- Axle for the adjusting worm of a hand wrench; fitted last, and removable for cleaning.
- Datum: the lower wall of the worm's window, measured along the pin's axis.
- Below the datum: a tapped M5 × 0.8 hole through 7.6 mm of steel to the tool's outer edge. Nothing may stand out of that edge.
- From 0 to 14 mm: the window, with the worm (13.9 mm long, 4.2 mm bore) and a small spring of 4.5 mm inside diameter, which sits in a wider pocket, 4.9 mm deep, in the worm's far end.
- Beyond 14 mm: a blind 4.2 mm hole ending in a 118° drill cone, with its point at 21.2 mm.
- The rack pushes on the worm 5.6 mm off the axis with 5,800 N, half more at proof, and its 20° flanks push the worm sideways. The worm tilts on the pin, which takes the reaction at both walls.
- It must not work loose in use, and no adhesive is wanted.
- 50,000 a year.

The worm's tilt loads the pin at both walls. At the worse one, tilt and flank push add up to 5,800 × 5.6 / 13.9 + 5,800 × tan 20° / 2 = 3,400 N, or about 260 MPa of shear on a 4.1 mm shank. I choose hardened 23MnB4, which also heads cold; bending beside the spring is to be tested.

The shank has 0.1 mm of play in the worm. The M5 thread is 5.5 mm long and ends before the window, with a short cone down to the shank, so the worm runs only on plain steel.

The pin is 26.5 mm long. Its chamfered tip meets the drill cone while the slotted end is still 1.4 mm below the tool's edge. Tightening jams the tip there and locks the thread. The slot is 0.8 mm wide and 1.5 mm deep.

There is no undercut, so heading, slotting and thread rolling make it without turning.

CAD program (CadQuery, mm):

```python
"""Worm pin. Z runs from the slotted end to the tip; the brief's datum is at Z = 6.2."""

import cadquery as cq

play = 0.1
worm_bore = 4.2
pin_d = worm_bore - play
pin_l = 26.5
pin_chamfer = 0.5
pin_thread, pin_pitch, pin_thread_l, driver_w, driver_depth = 5, 0.8, 5.5, 0.8, 1.5  # M5, slotted
pin_blank = pin_thread - 0.65 * pin_pitch

pin = (
    cq.Workplane("XZ")
    .polyline([
        (0, 0),
        (pin_thread / 2, 0),
        (pin_thread / 2, pin_thread_l),
        (pin_blank / 2, pin_thread_l),
        (pin_d / 2, pin_thread_l + pin_chamfer),
        (pin_d / 2, pin_l - pin_chamfer),
        (pin_d / 2 - pin_chamfer, pin_l),
        (0, pin_l),
    ])
    .close()
    .revolve(360, (0, 0, 0), (0, 1, 0))
    .cut(cq.Workplane("XY").box(2 * pin_thread, driver_w, 2 * driver_depth))
)

result = pin
```
